A small air cylinder locks a robot tool by pushing two 4 mm balls apart, and this part turns its stroke into that push. Datum: the balls' axis with the lock open; z runs toward the lock piston. The part moves up to 8.7 mm toward −z, in a 9.5 mm bore that narrows to 9 mm below z −2.2. The ball centres, on ±x, start 4.93 mm from the axis. They first touch the tool at 5.18 mm, where the push must be strong, and seat at 6.17 mm. From 36 N of piston force, each ball needs at least 70 N when seated. If the air fails they must not fall back inside 6.0 mm. A piston butts on each end, with pilots 2.6 and 2.95 mm across and 3 mm long; 13 mm lies between them. An M2 screw's tip, 2.9 mm from the axis and 1.2 mm off centre, stops rotation. Greased; 1,000 a year.

Each ball gets its own groove, whose floor is the track. The groove's 2.5 mm radius lies close round the 2 mm radius of the ball, which lowers the contact pressure compared with a flat. 100Cr6 is turned, grooved and keyed soft, then hardened through, and the tracks are ground.

The floor rises at 8° where the balls first touch the tool, then at 20° to gain distance. Past a crest it falls at 7° for 0.4 mm, so balls pressed inward rest behind the crest, with their centres at about 6.05 mm. A 4.5° taper clamps: with friction of 0.10, 18 / tan 10.2° = 100 N on each ball.

The body is 8.7 mm across to enter the narrow bore. At the far end the track rises to 4.5 mm from the axis, beyond that body's radius, so the last part is 9.2 mm across. It stops just short of the bore's step.

A 3 mm through bore takes both pilots, and a 2.5 mm keyway clears the screw.

The model, in FreeCAD:

```python
"""Cam. The grooves look along x, the keyway along +y."""

from math import radians, tan
import FreeCAD as App
import Part
from FreeCAD import Vector

LEAD_IN = 0.3
STROKE, OVERRUN = 8.7, 2.2  # the overrun keeps the lock piston's ring off the windows
NECK_R, NECK_FROM, RAMP_FROM, TRACK_R = 2.93, -2.1, 0.35, 2.5
RAMP_ANGLE, LIFT_ANGLE, REVERSE_ANGLE, TAPER_ANGLE = 20, 8, -7, 4.5
LIFT_FROM, LIFT_TO = 1, 2.75  # flat where a ball first meets the rim of a seat that is 1 mm away
CREST, TAPER_FROM = 4.6, 5  # fail-safe: without air, the tool's weight holds the balls behind the crest, on the reverse taper
CAM_TO = STROKE + OVERRUN
CAM_TRACK = [(NECK_R, NECK_FROM), (NECK_R, RAMP_FROM)]
for to, slope in ((LIFT_FROM, RAMP_ANGLE), (LIFT_TO, LIFT_ANGLE), (CREST, RAMP_ANGLE), (TAPER_FROM, REVERSE_ANGLE), (CAM_TO, TAPER_ANGLE)):
    CAM_TRACK.append((CAM_TRACK[-1][0] + (to - CAM_TRACK[-1][1]) * tan(radians(slope)), to))
CAM_D, CAM_HEAD_D, CAM_HEAD_FROM, CAM_BORE = 8.7, 9.2, 6.6, 3
KEYWAY_X = -1.2
KEYWAY_W = 2.5
KEYWAY_FLOOR = 2.1


def half_section(points):
    """The (radius, length) outline of a round piece or bore."""
    corners = [Vector(r, 0, z) for r, z in points]
    return Part.Face(Part.makePolygon(corners + corners[:1]))


def cam_profile():
    r, head = CAM_D / 2, CAM_HEAD_D / 2
    return [(r - LEAD_IN, NECK_FROM), (r, NECK_FROM + LEAD_IN), (r, CAM_HEAD_FROM), (head, CAM_HEAD_FROM + 2 * (head - r)), (head, CAM_TO)]


def keyway():
    r = KEYWAY_W / 2
    left, right = KEYWAY_X - r, KEYWAY_X + r
    low, high = KEYWAY_FLOOR + r, KEYWAY_FLOOR + CAM_D
    a, b = Vector(left, low, NECK_FROM), Vector(right, low, NECK_FROM)
    c, d = Vector(right, high, NECK_FROM), Vector(left, high, NECK_FROM)
    outline = Part.Wire([
        Part.Arc(a, Vector(KEYWAY_X, KEYWAY_FLOOR, NECK_FROM), b).toShape(),
        Part.makeLine(b, c),
        Part.makeLine(c, d),
        Part.makeLine(d, a),
    ])
    return Part.Face(outline).extrude(Vector(0, 0, CAM_TO - NECK_FROM))


cam = half_section([(CAM_BORE / 2, NECK_FROM), *cam_profile(), (CAM_BORE / 2, CAM_TO)]).revolve(Vector(0, 0, 0), Vector(0, 0, 1), 360)

groove = Part.makeLoft([Part.Wire(Part.makeCircle(TRACK_R, Vector(floor + TRACK_R, 0, z))) for floor, z in CAM_TRACK], True, True)
for angle in (0, 180):
    cam = cam.cut(groove.rotated(Vector(0, 0, 0), Vector(0, 0, 1), angle))

cam = cam.cut(keyway())

result = cam
Part.show(result)
```
